A laser welding head of about 2 kg hangs from a bracket on a robot. This part lies between them. When the head is taken off and put back, the beam must return to its place. Positions are on the head's back face, from the middle of its two dowels, x across and z up.

- Head: 54 wide, from z = -16 to 24. It has 3 mm dowels at x = ±21.5, each within a position zone of 0.02, standing out 4, and M4 threads at (±21.5, ±9).
- Bracket: the edge of a 14 mm thick bar, centred, from z = 14 to 46, with M5 threads at z = 26 and 39. Its edge stands 9.5 mm from the head's face.
- Above the head a round socket, 28 across, comes within 0.5 mm of the plane of the back face. A hand must be able to plug it in.
- Quick moves and light knocks; water and spatter nearby.
- 400 a year.

Repeatable location decides this shape. A reamed hole, 3.02 mm across, and a milled slot of the same height slide over the head's dowels with little play. They are cut in one set-up, within a position zone of 0.02 mm.

With two round holes, some plates might not go on. The dowels have the same zone, so the two spacings can differ by 0.04 mm, and the holes would be only 0.02 mm wider than the dowels. The slot is therefore 3.5 mm long across the plate, which gives its dowel 0.25 mm each way. The round hole sets the head's place, and the slot's height keeps it from turning.

On the other face a slot 14.08 mm wide and 1.5 deep takes the bracket's edge, so the head can twist about the two screws by no more than 0.15°.

The plate is 11 mm thick, which puts the slot's floor at the required 9.5 mm. It is 54 wide and 62 high, milled from 6061-T6 in two set-ups and left bare, since the alloy withstands water.

The bracket's screws enter from the head's side and are fitted first. The head's four M4 screws then enter from the open side, beside the bracket. All heads are counterbored, with 4 mm of metal left under the M5 heads and 6 mm under the M4.

From 20 mm above the dowels upward, the head's side is cut back by 2 mm. The gap to the socket grows from 0.5 to 2.5 mm.

The model, in FreeCAD:

```python
"""Head plate.

Here y runs across, z up and x from the head to the bracket. The middle of the two dowels,
from which the brief measures, is at y = 10, z = 144, and the head's back face at x = 46.
"""

import FreeCAD as App
import Part
from FreeCAD import Vector

FIT = 0.04  # the slot's play on each side of the bracket
DOWEL_PLAY = 0.02  # the plate slides off the head's dowels: its hole and its slot are so much over
DOWEL_SLOT = (3.5, 5.5)  # long, deep; it runs across the plate and takes up the difference between the dowels' spacing and the plate's
CLEARANCE = {3: 3.4, 4: 4.5, 5: 5.5, 6: 6.6, 8: 9, 10: 11, 16: 18}
BRACKET_T = 14
BRACKET_FOOT = (158, 190)
HEAD_BODY = (-26, 46, -17, 37, 128, 168, 3)  # x, y and z from and to, corner
HEAD_PLATE, HEAD_PLATE_SCREWS, FOOT_SCREWS = (11, 130, 192), (43, 18, 144), (170, 183)
FOOT_SLOT, HEAD_DOWEL, PLATE_RELIEF = 1.5, (3, 8), 2  # the plate is relieved beside the control socket


def grid(width, height, centre=(0, 0)):
    return [(centre[0] + i * width / 2, centre[1] + j * height / 2) for i, j in ((-1, -1), (1, -1), (1, 1), (-1, 1))]


def oblong(x, height, y0, y1, z0, z1, r):
    """A block from x to x + height, its corners along x rounded."""
    box = Part.makeBox(height, y1 - y0, z1 - z0, Vector(x, y0, z0))
    return box.makeFillet(r, [e for e in box.Edges if e.BoundBox.XLength > height / 2])


def slot(x, height, centre, length, width):
    """A round-ended slot across the plate, from x to x + height."""
    y, z = centre
    r, half = width / 2, (length - width) / 2
    a, b = Vector(x, y - half, z - r), Vector(x, y + half, z - r)
    c, d = Vector(x, y + half, z + r), Vector(x, y - half, z + r)
    edges = [Part.LineSegment(a, b).toShape(),
             Part.Arc(b, Vector(x, y + half + r, z), c).toShape(),
             Part.LineSegment(c, d).toShape(),
             Part.Arc(d, Vector(x, y - half - r, z), a).toShape()]
    return Part.Face(Part.Wire(edges)).extrude(Vector(height, 0, 0))


def bore(x, out, point, d, depth):
    """A cylinder that goes into the face at x, which looks along out (1 or -1)."""
    return Part.makeCylinder(d / 2, depth + 0.2, Vector(x + 0.2 * out, *point), Vector(-out, 0, 0))


def drilled(x, out, points, d, depth, sink):
    """sink: (diameter, depth) of a counterbore."""
    return [bore(x, out, point, *size) for point in points for size in ((d, depth + 0.5), sink)]


def reamed(x, out, points, d, depth):
    """The full diameter goes 1.5 beyond the reamed depth."""
    return [bore(x, out, point, d, depth + 1.5) for point in points]


HEAD_MID = (HEAD_BODY[2] + HEAD_BODY[3]) / 2
HEAD_PLATE_FACE = HEAD_BODY[1] + HEAD_PLATE[0]
FOOT_FACE = HEAD_PLATE_FACE - FOOT_SLOT
FOOT_HOLES = [(HEAD_MID, z) for z in FOOT_SCREWS]  # the bracket's threads, which give the places of the plate's holes
BODY_SCREWS = grid(*HEAD_PLATE_SCREWS[:2], (HEAD_MID, HEAD_PLATE_SCREWS[2]))
BODY_DOWELS = [(y, HEAD_PLATE_SCREWS[2]) for y, _ in BODY_SCREWS[:2]]  # the first goes into the hole, the second into the slot
DOWEL_HOLE_D = HEAD_DOWEL[0] + DOWEL_PLAY

plate = oblong(HEAD_BODY[1], HEAD_PLATE[0], *HEAD_BODY[2:4], *HEAD_PLATE[1:], 4)

body_screws = drilled(HEAD_PLATE_FACE, 1, BODY_SCREWS, CLEARANCE[4], HEAD_PLATE[0], (7.5, 5))
foot_screws = drilled(HEAD_BODY[1], -1, FOOT_HOLES, CLEARANCE[5], HEAD_PLATE[0], (9.5, 5.5))
dowel_hole = reamed(HEAD_BODY[1], -1, BODY_DOWELS[:1], DOWEL_HOLE_D, HEAD_DOWEL[1] / 2)
dowel_slot = slot(HEAD_BODY[1] - 1, DOWEL_SLOT[1] + 1, BODY_DOWELS[1], DOWEL_SLOT[0], DOWEL_HOLE_D)
bracket_slot = oblong(FOOT_FACE, FOOT_SLOT + 1,
                      HEAD_MID - BRACKET_T / 2 - FIT, HEAD_MID + BRACKET_T / 2 + FIT,
                      BRACKET_FOOT[0] - 6, HEAD_PLATE[2] + 10, 5.5)
relief_z = HEAD_BODY[5] - 4
relief = Part.makeBox(PLATE_RELIEF + 1, HEAD_BODY[3] - HEAD_BODY[2] + 20, HEAD_PLATE[2] + 10 - relief_z,
                      Vector(HEAD_BODY[1] - 1, HEAD_BODY[2] - 10, relief_z))

# the flats, then the holes
for cutter in [dowel_slot, bracket_slot, relief] + body_screws + foot_screws + dowel_hole:
    plate = plate.cut(cutter)

result = plate.removeSplitter()
Part.show(result)
```
